Two of these, on opposite sides of a sliding carrier, keep a ball nut from turning with its screw. All radii are from the screw's axis.

- Barrel: an aluminium groove, 12 mm wide, opens from a 45 mm bore radius and ends at 50 mm.
- Carrier: aluminium, 44.5 mm in radius. The key stands in a pocket whose floor is at 38.5 mm. Guide-band grooves leave 40 mm along the axis.
- Torque: 12 Nm at peak, shared by the pair and reversing.
- Sliding speed: 333 mm/s over 200 mm, with little grease.
- Twist of the carrier: no more than 0.3° each way.
- Annual need: 1,000.

Acetal slides on aluminium with little grease and spares the groove, which is the dearer part. Milling it from bar suits 1,000 a year.

The key is 11.7 mm wide. Its 0.3 mm of play in the groove, at a radius of 47 mm, lets the carrier twist by 0.18° each way; 0.1 mm of play in the pocket makes that about 0.25° at most. It is 11 mm high, so its top stays 0.5 mm off the groove's bottom and only the flanks work.

Each flank takes 12 Nm / (2 x 47 mm) = 128 N. A length of 34 mm with round ends leaves 22 mm of straight flank, about 4.4 mm deep in the groove, so the pressure is some 1.3 MPa. The round ends match a pocket cut by an end mill, which then takes the load instead of the screw.

One M4 screw holds the key down. Its head sits in an 8 mm counterbore over 4 mm of plastic, 3 mm below the top.

CAD program (FreeCAD, mm):

```python
"""Guide key. z = 0 is its foot, 38.5 mm from the screw's axis; z points away from the screw, x along it."""

import FreeCAD as App
import Part
from FreeCAD import Vector

LEAD_IN = 0.5
CLEAR = {4: 4.5, 5: 5.5, 6: 6.6, 8: 9, 10: 11}
GROOVE_W = 12
KEY_W, KEY_L, KEY_H, KEY_M = GROOVE_W - 0.3, 34, 11, 4
KEY_GRIP = 4
KEY_SEAT_D = 8

r = KEY_W / 2
c = KEY_L / 2 - r  # centre of each round end
profile = Part.Wire([
    Part.LineSegment(Vector(-c, -r, 0), Vector(c, -r, 0)).toShape(),
    Part.Arc(Vector(c, -r, 0), Vector(c + r, 0, 0), Vector(c, r, 0)).toShape(),
    Part.LineSegment(Vector(c, r, 0), Vector(-c, r, 0)).toShape(),
    Part.Arc(Vector(-c, r, 0), Vector(-c - r, 0, 0), Vector(-c, -r, 0)).toShape(),
])
key = Part.Face(profile).extrude(Vector(0, 0, KEY_H))
key = key.makeChamfer(LEAD_IN, [e for e in key.Edges if e.CenterOfMass.z > KEY_H - 0.01])

hole = Part.makeCylinder(CLEAR[KEY_M] / 2, KEY_H + 2, Vector(0, 0, -1))
seat = Part.makeCylinder(KEY_SEAT_D / 2, KEY_H - KEY_GRIP + 1, Vector(0, 0, KEY_GRIP))
key = key.cut(hole).cut(seat)

result = key
Part.show(result)
```
